Under a mower's deck a cogged A-section V-belt (AX 24), 13 wide and 8 high, comes from a 112 mm pulley on the engine at 3,200 rpm and must drive a 1.5 kW generator at roughly 4,800 rpm. The generator's shaft is 15 mm with a 5 mm key 18 long; measured from its 25 mm shoulder, the seat is 23 long, an M12 thread with nut and washer follows, and the belt's middle must run at 12. Dust and damp get in, and the yearly need is 500.

The speeds ask for a ratio of about 1.5, and the outside diameter is 74 mm. The belt's pitch line runs some 3.3 mm under both rims, so the true ratio is 105.5 / 67.5, or 1.56, and the generator turns at about 5,000 rpm, 4% over the 4,800 and near enough. A plain A belt wants some 75 mm at that line; the cogged one bends round 67.5, so only a cogged belt may replace it. At 500 a year I turn it from aluminium bar, 6061-T6, which adds little mass to the end of a thin shaft and needs no coat.

The body is 24 wide with the groove in the middle, which puts the belt at 12 from the shoulder. It is also 1 mm longer than the shaft's seat, so the washer clamps the pulley and not the shaft.

The groove is 13 wide at the rim and 12 deep, leaving 4 mm under the belt so that it wedges on its flanks. Its angle is 34°, as suits a small A-section pulley.

The bore gets a broached 5 mm keyway. At 1.5 kW the torque is 2.9 N m, or 390 N at the key. On about 26 mm² that is 15 MPa, easy for aluminium.

The part in OpenSCAD (millimetres):

```openscad
// Generator pulley.

$fn = 180;

GENERATOR_SHAFT = 15;
GENERATOR_KEY = 5;
GENERATOR_PULLEY_D = 74;
PULLEY_W = 24;
GROOVE_W = 13;
GROOVE_DEPTH = 12;
GROOVE_ANGLE = 34;
GENERATOR_KEY_RISE = 2.3;
CHAMFER = 0.5;

eps = 0.01;

module keyway(shaft_d, width, rise) {
    translate([0, -width / 2])
        square([shaft_d / 2 + rise, width]);
}

// Half section in (radius, z), with the belt groove and chamfered edges.
module pulley_profile(diameter, bore) {
    rim = diameter / 2;
    hub = bore / 2;
    middle = PULLEY_W / 2;
    floor = GROOVE_W / 2 - GROOVE_DEPTH * tan(GROOVE_ANGLE / 2);

    polygon([
        [hub + CHAMFER, 0],
        [rim - CHAMFER, 0],
        [rim, CHAMFER],
        [rim, middle - GROOVE_W / 2],
        [rim - GROOVE_DEPTH, middle - floor],
        [rim - GROOVE_DEPTH, middle + floor],
        [rim, middle + GROOVE_W / 2],
        [rim, PULLEY_W - CHAMFER],
        [rim - CHAMFER, PULLEY_W],
        [hub + CHAMFER, PULLEY_W],
        [hub, PULLEY_W - CHAMFER],
        [hub, CHAMFER]
    ]);
}

difference() {
    rotate_extrude()
        pulley_profile(GENERATOR_PULLEY_D, GENERATOR_SHAFT);

    translate([0, 0, -eps])
        linear_extrude(PULLEY_W + 2 * eps)
            keyway(GENERATOR_SHAFT, GENERATOR_KEY, GENERATOR_KEY_RISE);
}
```
